- Closes one end of a motor's rotor core. It also carries the edge of the tape that holds the magnets.
- Shaft seat: 34 mm; the plate is pressed on.
- One face lies on the core, which has magnets round it up to 70.4 mm across. At the front end the shaft's 37 mm collar stands 6 mm from the core and stops the plate.
- The tape is wound under tension and runs on 5 mm past the magnets, without a step.
- The stator surrounds the plate, from 72 mm across.
- Up to 2 g of balancing putty must find room near the rim and stay there at 2000 rpm.
- The plate mustn't lead the magnets' flux round their ends.
- Two per motor, 40,000 a year.

Aluminium settles the flux question, since a steel plate would short the magnets at their ends. A380, die-cast, then needs only the face toward the core and the bore cut, in one chucking.

The section is a shallow channel, 6 mm long to fill the space between collar and core. A 2.5 mm web lies against the core; a 3 mm wall at the bore gives the press fit its full length, and a 3 mm rim carries the tape. The rim starts at 70.4 mm, level with the magnets, and narrows by the 2 degrees that the die needs anyway, so the tape runs on smoothly.

The channel opens away from the core. Putty goes in under the rim, at about 32 mm radius, where it does most good and where rotation presses it outward against the metal.

CAD program (CadQuery, mm):

```python
"""Rotor end plate."""

from math import radians, tan
import cadquery as cq

DRAFT = 2
CORE_BORE = 34
MAGNET_D = 70.4
END_PLATE_LEN, END_PLATE_WEB, END_PLATE_WALL = 6, 2.5, 3


def slope(length, angle=DRAFT):
    return length * tan(radians(angle))


def round_piece(*points):
    """The outline (radius, z) of a round piece."""
    return cq.Workplane("XZ").polyline(points).close().revolve(360, (0, 0), (0, 1))


# Its rim carries the bandage's edge, and holds the balancing putty under it; the putty, which differs from rotor to rotor, is left off
bore, rim, web, top = CORE_BORE / 2, MAGNET_D / 2, END_PLATE_WEB, END_PLATE_LEN
c = 0.4
plate = round_piece(
    (bore + c, 0),
    (rim, 0),
    (rim - slope(top), top),
    (rim - END_PLATE_WALL, top),
    (rim - END_PLATE_WALL - 0.3, web + 0.8),
    (rim - END_PLATE_WALL - 1.1, web),
    (bore + END_PLATE_WALL + 1.1, web),
    (bore + END_PLATE_WALL + 0.3, web + 0.8),
    (bore + END_PLATE_WALL, top),
    (bore + c, top),
    (bore, top - c),
    (bore, c),
)

result = plate
```
